Each of a rover's two differentials turns in a housing made of two halves that meet on the plane through the pinion's axis, square to the axle; this is one half, 40 a year. From the point where the axes cross, the ring gear is 37.4 mm across and its back lies 10.3 mm out. An 8 × 16 × 5 bearing starts 13 mm out along the axle. The pinion's bearings are 8 × 16 × 5 from 21 mm and 5 × 11 × 4 from 33.5 mm. A chassis plate with a 22.2 mm square window covers 12.5 to 19 mm out, and a skid plate lies 22.5 mm below the axle. At full torque the pinion's bearings carry 510 and 200 N, in dust.

Forty a year is too few for a mould, but enough to make one shape serve as both halves. Turned over about the pinion, the piece mates with itself: each screw position has a 3.2 mm clearance hole on one side and a 2.3 mm pilot on the other.

I print it in PA12 powder. Printed seats are not accurate enough for gear mesh, so the three bearing seats and two 2.5 mm dowel holes are cut to size. The dowels line up the split pinion seats.

The gear chamber is 40.6 mm across, 1.6 mm clear of the ring gear all round, inside a 45 mm drum that just reaches the skid plate. A 22 mm square boss keys into the chassis plate and stops the housing turning.

The larger pinion bearing presses on the nylon with 510 / (16 × 5) = 6.4 MPa.

CAD program (FreeCAD, mm):

```python
"""Differential case. One half; the other is the same piece, turned over about the pinion."""

from math import asin, atan2, cos, hypot, pi, sin

import FreeCAD as App
import Part
from FreeCAD import Vector

PILOT = 2.3
CLEAR = 3.2
CASE_R, CASE_HALF, CASE_HUB, BULKHEAD_X = 22.5, 12.5, 22, 19
RING_BACK = 10.3
JOURNAL = 13
PINION_BEARINGS = (21, 33.5)  # a 688 and an MR115: 510 and 200 N when one axle takes all that the clutch passes
CASE_EARS, CASE_DOWEL, DOWEL = ((25, 13.4), (-25, 8)), (32, 9.4), (2.5, 8)
X, Y, Z = Vector(1, 0, 0), Vector(0, 1, 0), Vector(0, 0, 1)


def band(circles):
    """The face inside a band laid anticlockwise round circles (y, z, radius)."""
    ways = [atan2(b[1] - a[1], b[0] - a[0]) + asin((a[2] - b[2]) / hypot(b[0] - a[0], b[1] - a[1])) for a, b in zip(circles, [*circles[1:], circles[0]])]
    runs = []
    for k, (u, v, r) in enumerate(circles):
        turn = (ways[k] - ways[k - 1]) % (2 * pi)
        runs.append([Vector(0, u + r * sin(t), v - r * cos(t)) for t in (ways[k - 1], ways[k - 1] + turn / 2, ways[k])])
    edges = []
    for run, following in zip(runs, [*runs[1:], runs[0]]):
        edges.append(Part.Arc(*run).toShape())
        edges.append(Part.LineSegment(run[-1], following[0]).toShape())
    return Part.Face(Part.Wire(edges))


def spin(corners, along, angle=360):
    """Revolves a sketch of (radius, height) corners, from the +z side of the axis."""
    points = [Z * r + along * h for r, h in corners]
    face = Part.Face(Part.makePolygon([*points, points[0]]))
    return face.revolve(Vector(0, 0, 0), along, angle)


def shaft(steps):
    """The sketch of a solid of revolution from its outside, as (diameter, height) pairs."""
    return [(0, steps[0][1]), *((d / 2, z) for d, z in steps), (0, steps[-1][1])]


def holes(points, d, depth):
    return [Part.makeCylinder(d / 2, depth, Vector(*p), X) for p in points]


near, far = PINION_BEARINGS
nose, (dowel_y, dowel_z) = far + 4, CASE_DOWEL

case = spin(shaft([(2 * CASE_R, 0), (2 * CASE_R, CASE_HALF - 1), (2 * CASE_R - 2, CASE_HALF)]), X)
hub_length = BULKHEAD_X - CASE_HALF
hub = Part.makeBox(hub_length, CASE_HUB, CASE_HUB, Vector(CASE_HALF, -CASE_HUB / 2, -CASE_HUB / 2))
hub = hub.makeFillet(4, [e for e in hub.Edges if abs(e.Length - hub_length) < 1e-6])
solids = [hub, spin(shaft([(22, 15), (22, near + 6), (16, near + 9), (16, nose)]), Y, 180)]

solids.append(band([(dowel_y, s * dowel_z, 3) for s in (-1, 1)]).extrude(X * (DOWEL[1] / 2 + 2.5)))
cuts = holes([(0, dowel_y, s * dowel_z) for s in (1, -1)], DOWEL[0], DOWEL[1] / 2 + 1)
for y, z in CASE_EARS:
    for s, thick in ((1, 3.5), (-1, 7)):
        solids.append(band([(y, s * z, 3.2), (y * 0.75, s * z * 0.8, 4)]).extrude(X * thick))
    cuts += holes([(0, y, z)], CLEAR, 3.5)
    cuts += holes([(3.5, y, z)], 5.8, 10)
    cuts += holes([(0, y, -z)], PILOT, 7)

case = case.multiFuse(solids).removeSplitter()
for tool in cuts:
    case = case.cut(tool)
case = case.cut(spin(shaft([(40.6, 0), (40.6, RING_BACK + 0.5), (17, RING_BACK + 0.5), (16, RING_BACK + 1), (16, JOURNAL + 5), (14, JOURNAL + 5), (14, BULKHEAD_X)]), X))  # 688 bearing
case = case.cut(spin(shaft([(16.4, 12), (16.4, near - 0.2), (16, near - 0.2), (16, near + 5), (14, near + 5), (14, near + 6), (9.2, near + 8), (9.2, far), (11, far), (11, nose)]), Y, 180))  # 688 and MR115 bearings

result = case.removeSplitter()
Part.show(result)
```
